A laboratory shaker rides above a splash cover, and this part alone carries it through the cover's 8 mm slot, which allows a length of 58 mm. Heights are from the step of the bracket on which the part stands. Beside it the bracket rises to 21.5 mm as a flat wall, with three M4 threads at 7 mm, 18 mm apart, and a 3 mm dowel at 3 mm, 9 mm behind the middle thread. The cover lies at 23 to 24.5 mm. The shaker's floor begins at 27 mm and has a pocket up to 30 mm. Loaded, the shaker weighs about 20 N, centred about 40 mm from the slot's middle, on the wall's side. Sideways pushes reach 31 N, 70 mm above the wall's top, and the shaker runs at up to 3,000 rpm, so stiffness matters. A lead in a soft 3.8 mm sleeve shares the slot; a 1 mm sheet clamp under the front screw's head reaches round the part's front edge and holds it there. Liquid drips here. The yearly number is 600.

Through an 8 mm slot I can pass a 6 mm web with 1 mm to spare on each side, and I make it 48 mm long. At 31 N x 70 mm plus the weight's 20 N x 40 mm the bending stress is about 10 MPa, so strength is no issue. Stiffness is, and the web is screwed flat against the bracket's wall, which leaves only 4 mm of it free below the head.

The head is 28 mm wide and 4.5 mm thick and lies in the shaker's pocket, 1 mm above the cover. Six M3 threads spread the load there. The dowel's slot is open at the bottom, so the finished shaker can be lowered onto the step and is located at once.

A groove in the front edge, 4 mm wide and 2.5 mm deep, takes the lead's sleeve, so the slot needn't be wider. Stainless steel is stiff and stands the drips. Web and head are milled from one block, with no joint between them.

The part in FreeCAD (millimetres):

```python
"""Keel. Carries the shaker through the cover's slot. The bracket's step, from which the brief counts heights, lies at z = 82; the bracket's wall is on the -x side, and the front is toward -y. With that wall behind it, the shaker rocks at 70 to 95 Hz, by the stiffness of the slide that carries the bracket, against 50 Hz at full speed."""

import FreeCAD as App
import Part
from FreeCAD import Vector

WEB_X, WEB_Y, WEB_T, WEB_FOOT = 39.5, (-28, 20), 6, 82  # the keel's web, which passes the cover's slot
HEAD_W = 28
HEAD_Z = (107.5, 112)
WEB_MID = sum(WEB_Y) / 2
WEB_SCREWS, WEB_DOWEL = [(WEB_MID + k * 18, 89) for k in (-1, 0, 1)], (WEB_MID + 9, 85)  # the screws go in from +x, below the cover's bent-down edge
HEAD_SCREWS = [(WEB_X + i * 10, WEB_MID + j * 17) for i in (-1, 1) for j in (-1, 0, 1)]
LEAD_GROOVE = (4, 2.5)


def about(middle, size):
    return (middle - size / 2, middle + size / 2)


def slab(x, y, z, r=0):
    """A block between the limits x and y, drawn from z[0] to z[1], with corners of radius r."""
    block = Part.makeBox(x[1] - x[0], y[1] - y[0], z[1] - z[0], Vector(x[0], y[0], z[0]))
    if r:
        block = block.makeFillet(r, [e for e in block.Edges if e.BoundBox.ZLength > 1])
    return block


def bar(a, b, width, x):
    """A bar or slot with round ends about a and b, given in y and z, drawn from x[0] to x[1]."""
    a, b = Vector(x[0], a[0], a[1]), Vector(x[0], b[0], b[1])
    out = (b - a).normalize() * (width / 2)
    side = Vector(1, 0, 0).cross(out)
    outline = Part.Wire([
        Part.Arc(a + side, a - out, a - side).toShape(),
        Part.LineSegment(a - side, b - side).toShape(),
        Part.Arc(b - side, b + out, b + side).toShape(),
        Part.LineSegment(b + side, a + side).toShape(),
    ])
    return Part.Face(outline).extrude(Vector(x[1] - x[0], 0, 0))


web = about(WEB_X, WEB_T)
keel = slab(web, WEB_Y, (WEB_FOOT, HEAD_Z[0]))
keel = keel.fuse(slab(about(WEB_X, HEAD_W), WEB_Y, HEAD_Z, 3)).removeSplitter()
keel = keel.cut(slab(about(WEB_X, LEAD_GROOVE[0]), (WEB_Y[0], WEB_Y[0] + LEAD_GROOVE[1]), (WEB_FOOT, HEAD_Z[1])))
keel = keel.cut(bar(WEB_DOWEL, (WEB_DOWEL[0], WEB_FOOT - 5), 3.1, web))
for y, z in WEB_SCREWS:
    keel = keel.cut(Part.makeCylinder(4.5 / 2, WEB_T, Vector(web[0], y, z), Vector(1, 0, 0)))
for x, y in HEAD_SCREWS:
    keel = keel.cut(Part.makeCylinder(3 / 2, HEAD_Z[1] - HEAD_Z[0], Vector(x, y, HEAD_Z[0])))

result = keel.removeSplitter()
Part.show(result)
```
